In a camera head, each of two axes is turned by a stepper motor through a worm stage of 40 to 1, which must hold its position without power. The motor's shaft is 5 mm thick and 22 mm long, with a flat along its last 15 mm. Measured from the motor's face, the bronze wheel's axis crosses at 26 mm, and a 6 × 13 × 5 mm ball bearing supports the far end from 42 to 47 mm. The wheel is module 1, 8 mm wide, for a right-hand worm, with 26.07 mm between the axes. A clutch limits the wheel to 4 N m, and the worm turns at up to 300 rpm in grease. With two in each head, 200 are needed a year.

To hold without power, the thread needs a small lead angle. One start of module 1 on a 12 mm pitch diameter gives asin(1/12) = 4.8 degrees, which greased steel on bronze should hold. The wheel's pitch radius is then 20.07 mm, which with 6 mm for the worm makes the 26.07 mm between the axes.

I turn it from C45, cut the thread on the lathe and blacken it. The thread runs from 19 to 33 mm, centred on the wheel, with a neck below its root at each end where the tool can run out.

At 4 N m the wheel pushes along the worm with 4 / 0.020 = 200 N. A 6 mm journal in the bearing supports the far end, with a groove behind it for a clip.

A 5.02 mm bore, 19 mm deep, slides onto the motor's shaft. An M3 set screw, 10 mm from the motor's face, bears on the flat.

The model, in build123d:

```python
"""Worm. One right-hand start; its thread meets a gap of the wheel, which lies towards -x."""

import math
from functools import cache
from typing import NamedTuple
from build123d import *

RIGHT = Vector(1, 0, 0)
UP = Vector(0, 0, 1)
LEFT = -RIGHT
PITCH = {3: 0.5, 4: 0.7, 5: 0.8, 6: 1.0, 8: 1.25}
TAP_DRILL = {3: 2.5, 4: 3.3, 5: 4.2, 6: 5.0, 8: 6.8}
DRILL_POINT = 140
LEAD_IN = 0.5


class Holes(NamedTuple):
    """Like holes that enter at the points `at` and run `along`. A tapped hole has its thread's d and depth."""
    at: list
    along: Vector
    d: float
    depth: float
    tap: bool = False
    blind: bool = False
    sink: float = 0
    ream: bool = False

    @property
    def drilled(self):
        return self.depth + (3 * PITCH[self.d] if self.tap and self.blind else 0)

    def seats(self, lift=0):
        return [seat(Vector(p) - self.along * lift, self.along) for p in self.at]


def tapped(at, along, m, depth, blind=False):
    return Holes(at, along, m, depth, tap=True, blind=blind)


def seat(point, along):
    """The place of a screw, or of a tool, that points along."""
    return Plane(point, z_dir=-Vector(along)).location


def outline(points, plane=Plane.XY):
    """A face through corners (u, v) or (u, v, radius)."""
    with BuildSketch(plane) as sketch:
        Polygon(*[p[:2] for p in points], align=None)
        for u, v, radius in [p for p in points if len(p) > 2]:
            fillet(sketch.vertices().sort_by_distance((u, v, 0))[0], radius)
    return sketch.sketch


def lathe(points):
    """Revolves a half section of (radius, z) about z."""
    revolve(outline(points, Plane.XZ), Axis.Z)


@cache
def drill_shape(d, depth, blind, drilled, tap, sink):
    r, core = d / 2, (TAP_DRILL[d] if tap else d) / 2
    mouth = [(sink / 2, 0), (r, r - sink / 2)] if sink else [(r, 0)]
    floor = [(core, -depth), (core, -drilled)] if drilled > depth else []
    with BuildPart() as tool:
        lathe([(0, 0), *mouth, (r, -depth), *floor, (0, -drilled - blind * core / math.tan(math.radians(DRILL_POINT / 2)))])
    return tool.part


def drill(*rows):
    add([at * drill_shape(h.d, h.depth, h.blind, h.drilled, h.tap, h.sink) for h in rows for at in h.seats()], mode=Mode.SUBTRACT)


def groove(r, floor, z, width):
    return [(r, z), (floor, z), (floor, z + width), (r, z + width)]


def shaft_end(r, z, way):
    """A chamfered end at z: the first (-1) or the last (1) of a rising profile."""
    return [(r - LEAD_IN, z), (r, z - way * LEAD_IN)][::-way]


def solid_section(profile):
    return [(0, profile[0][1]), *profile, (0, profile[-1][1])]


def turned(profile, *holes):
    with BuildPart() as part:
        lathe(profile)
        if holes:
            drill(*holes)
    return part.part


WORM_BEARING = (6, 13, 5)  # 686
MODULE_M = 1
WORM_D = 12
PRESSURE_ANGLE = 20
LEAD_ANGLE = math.degrees(math.asin(MODULE_M / WORM_D))
WORM_LEAD = math.pi * MODULE_M / math.cos(math.radians(LEAD_ANGLE))
MOTOR_X = -26
WORM_THREAD_Z, WORM_JOURNAL_Z, WORM_SET_Z = (19, 33), 42, 10
MOTOR_SHAFT_D = 5
WORM_TIP_R, WORM_ROOT_R = WORM_D / 2 + MODULE_M, WORM_D / 2 - 1.25 * MODULE_M
WORM_GAP = WORM_LEAD / 2 - 2 * (WORM_D / 2 - WORM_ROOT_R) * math.tan(math.radians(PRESSURE_ANGLE))  # at the root
WORM_CLIP = WORM_JOURNAL_Z + WORM_BEARING[2]
WORM_PROFILE = [*shaft_end(5.5, 5, -1), (5.5, 14), (4.6, 14), (4.6, WORM_THREAD_Z[0]), (WORM_TIP_R, WORM_THREAD_Z[0]), (WORM_TIP_R, WORM_THREAD_Z[1]), (4, WORM_THREAD_Z[1]),
                (4, WORM_JOURNAL_Z), (WORM_BEARING[0] / 2, WORM_JOURNAL_Z), *groove(WORM_BEARING[0] / 2, 2.5, WORM_CLIP, 0.8), *shaft_end(WORM_BEARING[0] / 2, WORM_CLIP + 3, 1)]
WORM_BORE = Holes([(0, 0, WORM_PROFILE[0][1])], UP, MOTOR_SHAFT_D + 0.02, 19, blind=True, ream=True)
WORM_SET = tapped([(5.5, 0, WORM_SET_Z)], LEFT, 3, 4)


def make_worm_blank():
    return turned(solid_section(WORM_PROFILE), WORM_BORE, WORM_SET)


def lift(z):
    return Pos(0, 0, z)


flare, start = (WORM_TIP_R + 0.2 - WORM_ROOT_R) * math.tan(math.radians(PRESSURE_ANGLE)), -MOTOR_X - 3 * WORM_LEAD
gap = [(WORM_ROOT_R, -WORM_GAP / 2), (WORM_TIP_R + 0.2, -WORM_GAP / 2 - flare), (WORM_TIP_R + 0.2, WORM_GAP / 2 + flare), (WORM_ROOT_R, WORM_GAP / 2)]
turn = Solid.sweep(outline(gap, Plane.XZ).face(), Edge.make_helix(WORM_LEAD, WORM_LEAD, WORM_D / 2), is_frenet=True)
with BuildPart() as worm:
    add(make_worm_blank())
    for k in range(6):
        add(turn.moved(Pos(0, 0, start + k * WORM_LEAD)), mode=Mode.SUBTRACT, clean=False)

result = worm.part
```
